- Spacer between the two long rails of an unpowered roller table that feeds a metal saw. Four per table, all alike; 150 tables a year, so 600.
- The rails' upright webs face each other 714 mm apart. Each offers a flat band 42 mm high, centred on an M10 screw that comes through it level.
- At each end the screw enters a tapped steel plate held inside this part: 33 mm high, 26 mm along the table, 10 mm thick, centred on the screw.
- The outer two also join the table to the next one by two M12 bolts, level with the screws and 230 mm either side of the table's centre line. Allow at least 5 mm of sideways shift for lining up.
- The rails end 20 mm beyond the outer screws. Nothing may stand past them.
- Load: at most 500 N along its length, from stock shoved sideways.
- Coolant and chips fall on it. The rails are folded from 3 mm S235.

The load is small: 500 N on about 228 mm² at a bolt slot averages 2 MPa. The neighbours set the shape instead.

It is a channel, laser-cut and folded from the rails' own 3 mm S235, so no second sheet is stocked. At 40 mm high it sits on the flat of the rail's web, clear of the bends. Inside, 34 mm leaves the end plate 0.5 mm above and below for fitting before it is welded. The 30 mm flanges cover the plate's full width, and being shorter than the web they leave room for the punch at the second fold.

The web stands 16 mm from the screw's axis, 4 mm short of the rail's end, so it can't hold two tables apart. The joining bolts need 8 mm of packing in return.

Slots of 28 × 14 mm let an M12 bolt shift 8 mm either way. The web's flat inside is 28 mm high and takes a 24 mm washer. The open side faces along the table, so a spanner gets in and coolant runs out. Powder coat follows welding.

The part in FreeCAD (millimetres):

```python
"""Cross member."""

import FreeCAD as App
import Part
from FreeCAD import Vector

SHEET, BEND_R = 3, 3
RAIL_X = 360
CROSS_H = 40
CROSS_FLANGE = 30
CROSS_BOLT = 16
CROSS_SLOT_L, CROSS_SLOT_W, CROSS_SLOT_PITCH = 28, 14, 460
CROSS_L = 2 * (RAIL_X - SHEET)


def rounded_block(inset, radius):
    """Block inset from the web and flanges, its two edges at the web rounded."""
    y = inset - CROSS_BOLT
    height = CROSS_H - 2 * inset
    block = Part.makeBox(CROSS_L, CROSS_FLANGE - inset, height, Vector(-CROSS_L / 2, y, -height / 2))
    bends = [e for e in block.Edges if e.BoundBox.XLength > CROSS_L / 2 and abs(e.CenterOfMass.y - y) < 0.01]
    return block.makeFillet(radius, bends)


def slot(x):
    """Slot along X, cut through the web."""
    r = CROSS_SLOT_W / 2
    c = CROSS_SLOT_L / 2 - r
    outline = Part.Wire([
        Part.LineSegment(Vector(x - c, 0, -r), Vector(x + c, 0, -r)).toShape(),
        Part.Arc(Vector(x + c, 0, -r), Vector(x + c + r, 0, 0), Vector(x + c, 0, r)).toShape(),
        Part.LineSegment(Vector(x + c, 0, r), Vector(x - c, 0, r)).toShape(),
        Part.Arc(Vector(x - c, 0, r), Vector(x - c - r, 0, 0), Vector(x - c, 0, -r)).toShape(),
    ])
    return Part.Face(outline).extrude(Vector(0, -CROSS_FLANGE, 0))


member = rounded_block(0, BEND_R + SHEET).cut(rounded_block(SHEET, BEND_R))
for x in (-CROSS_SLOT_PITCH / 2, CROSS_SLOT_PITCH / 2):
    member = member.cut(slot(x))

result = member
Part.show(result)
```
